Inside the rear of a 24 V brushed motor, this part carries both terminals, insulates them from the steel end plate and sets the brushes' angle to the magnets. Datum: the end plate's inner face on the axis, seen from the rotor; sizes in mm.

- Can bore: 32.
- Magnets: their ends are 8.75 ahead of datum and must not be pressed on. An 11 gap between them is centred on +y.
- Terminals at (0, 11.8) and (0, -11.8): 2.8 x 0.5 blades running rearward, shoulders 1.2 ahead of datum, feet 5.4 wide rising 4 from there. The brush springs, fixed to the feet, try to twist them. Once a blade is in, lugs are staked out 0.4 from its sides, 2.2 behind datum, to lock it.
- End plate: 1 thick, with 5.0 x 2.6 openings for the blades and 1.9 holes at (12, 0) and (-12, 0).
- Assembly pins, just under 2 across, at (6.7, 3.5) and (-6.7, -3.5).
- A 5 washer turns in the middle.

Expect sparks, heat and 3 A at stall. Quantity: 50,000 a year.

Sparks and heat next to live metal call for a flame-retardant plastic that stays stiff when warm: glass-filled nylon of V0 grade, moulded in a two-plate tool.

It is a shallow cup, 31.7 mm across, with a 1.2 mm floor that meets the terminals' shoulders. Its wall, about 1.1 mm thick, ends 8.25 mm from the end plate, 0.5 mm short of the magnets, so closing the motor can't load them. A tongue 10.6 mm wide runs 3 mm further, 2.5 mm of it between the magnets. With 0.2 mm on each side it holds the brushes' angle within about a degree.

Two posts, 4.8 x 2.4 mm, pass through the end plate and leave about 0.9 mm of plastic round each blade. They stand 1.2 mm out behind the plate, where the blades' lugs catch on their ends, so the terminals can't slide forward. Ribs behind the terminals' feet steady them against the twist of the brush springs. Two 1.8 mm studs go through the plate and are heat-staked to 3 mm heads, which saves screws. The central opening is 7.4 mm.

The model, in CadQuery:

```python
"""Brush carrier, drawn with its studs staked. For the moulding set staked to False: plain studs, 3.8 long."""

import cadquery as cq

LEAD_IN = 0.3
GAP, SLACK = 0.05, 0.2  # round the terminals; beside the tongue
COVER_L = 22
CAN_D, CAN_SHOWN = 34.4, 30.7
CAN_T = 1.2
ROTOR_BUSH_D = 5
MAGNET_L = 17
MAGNET_GAP = 11
COMMUTATOR_D = 6
END_PLATE_T, END_PLATE_SUNK = 1, 1.5
CARRIER_FLOOR, CARRIER_WALL, POST_W, POST_T, POST_H, TONGUE_L = 1.2, 1.1, 4.8, 2.4, 2.2, 3
CARRIER_CLEAR = 0.5  # of the magnets' ends
STUD_D, STUD_HEAD_D, STUD_HEAD_T, STUD_R = 1.8, 3, 1, 12  # heat-staked through the end plate
TAB_SPAN = 24.1
TAB_W = 2.8
TAB_T = 0.5
TAB_FOOT_W = 5.4
TAB_FOOT_L = 4
BRUSH_L = 4
SPREADER_D, SPREADER_Y = 2, 3.5  # holes for the pins that hold the brushes apart while the end plate goes on
DIMPLE_PEG_D = 1.9
Z_DIMPLE = -23.5
Z_RIM = -COVER_L - CAN_SHOWN
Z_MAGNET = Z_DIMPLE - (DIMPLE_PEG_D + MAGNET_L) / 2  # the magnets' middle: pegs pressed into the can's wall stop their front ends
Z_END_PLATE = Z_RIM + END_PLATE_SUNK
Z_CARRIER = Z_END_PLATE + END_PLATE_T
CAN_BORE = CAN_D - 2 * CAN_T
CARRIER_D = CAN_BORE - 0.3
TAB_R = (TAB_SPAN - TAB_T) / 2
LEAF_X = COMMUTATOR_D / 2 + BRUSH_L
SPREADER_AT = [(side * (LEAF_X - 0.3), side * SPREADER_Y) for side in (-1, 1)]
STUD_AT = [(-STUD_R, 0), (STUD_R, 0)]


def revolved(points):
    """A round piece from its half section, as (radius, z)."""
    return cq.Workplane("XZ").polyline(points).close().revolve(360, (0, 0, 0), (0, 1, 0))


staked = True

r, top = CARRIER_D / 2, Z_MAGNET - MAGNET_L / 2 - CARRIER_CLEAR - Z_CARRIER
hole = ROTOR_BUSH_D / 2 + 1.2

# stands between the magnets and times the brushes
half = MAGNET_GAP / 2 - SLACK
tongue = revolved(
    [(r - CARRIER_WALL, top - LEAD_IN), (r - 0.1, top - LEAD_IN), (r - 0.15, top + TONGUE_L), (r - CARRIER_WALL + 0.05, top + TONGUE_L)]
).intersect(
    cq.Workplane("XZ")
    .polyline([(-half, top - 1), (half, top - 1), (half, top + TONGUE_L / 2), (half - 0.5, top + TONGUE_L),
               (0.5 - half, top + TONGUE_L), (-half, top + TONGUE_L / 2)])
    .close()
    .extrude(-r)
)

# posts that insulate the terminals from the end plate
posts = (
    cq.Workplane("XY")
    .placeSketch(cq.Sketch().rarray(1, 2 * TAB_R, 1, 2).rect(POST_W, POST_T).reset().vertices().fillet(0.5))
    .extrude(-POST_H, taper=1)
)

# ribs behind the terminals' feet
ribs = (
    cq.Workplane("XY", origin=(0, 0, CARRIER_FLOOR))
    .rarray(1, TAB_SPAN + 2 * GAP + 1.1, 1, 2)
    .rect(TAB_FOOT_W, 1.1)
    .extrude(TAB_FOOT_L - 1.2, taper=0.5)
)

terminal_slots = (
    cq.Workplane("XY", origin=(0, 0, CARRIER_FLOOR))
    .rarray(1, 2 * TAB_R, 1, 2)
    .rect(TAB_W + 2 * GAP, TAB_T + 2 * GAP)
    .extrude(-(CARRIER_FLOOR + POST_H))
)
spreader_holes = cq.Workplane("XY").pushPoints(SPREADER_AT).circle(SPREADER_D / 2).extrude(CARRIER_FLOOR)
studs = (
    cq.Workplane("XY")
    .pushPoints(STUD_AT)
    .circle(STUD_D / 2)
    .extrude(-(END_PLATE_T + (0 if staked else STUD_HEAD_T * (STUD_HEAD_D / STUD_D) ** 2)))
)

carrier = (
    revolved([(hole, 0), (r, 0), (r - 0.1, top - LEAD_IN), (r - 0.3, top), (r - CARRIER_WALL, top),
              (r - CARRIER_WALL - 0.15, CARRIER_FLOOR), (hole + 0.05, CARRIER_FLOOR)])
    .edges("%CIRCLE")
    .edges(cq.selectors.RadiusNthSelector(2))  # where the wall meets the floor
    .fillet(0.4)
    .union(tongue)
    .union(posts)
    .union(ribs)
    .cut(terminal_slots)
    .cut(spreader_holes)
    .union(studs)
)
if staked:
    carrier = carrier.union(
        cq.Workplane("XY", origin=(0, 0, -END_PLATE_T)).pushPoints(STUD_AT).circle(STUD_HEAD_D / 2).extrude(-STUD_HEAD_T)
    )

result = carrier
```
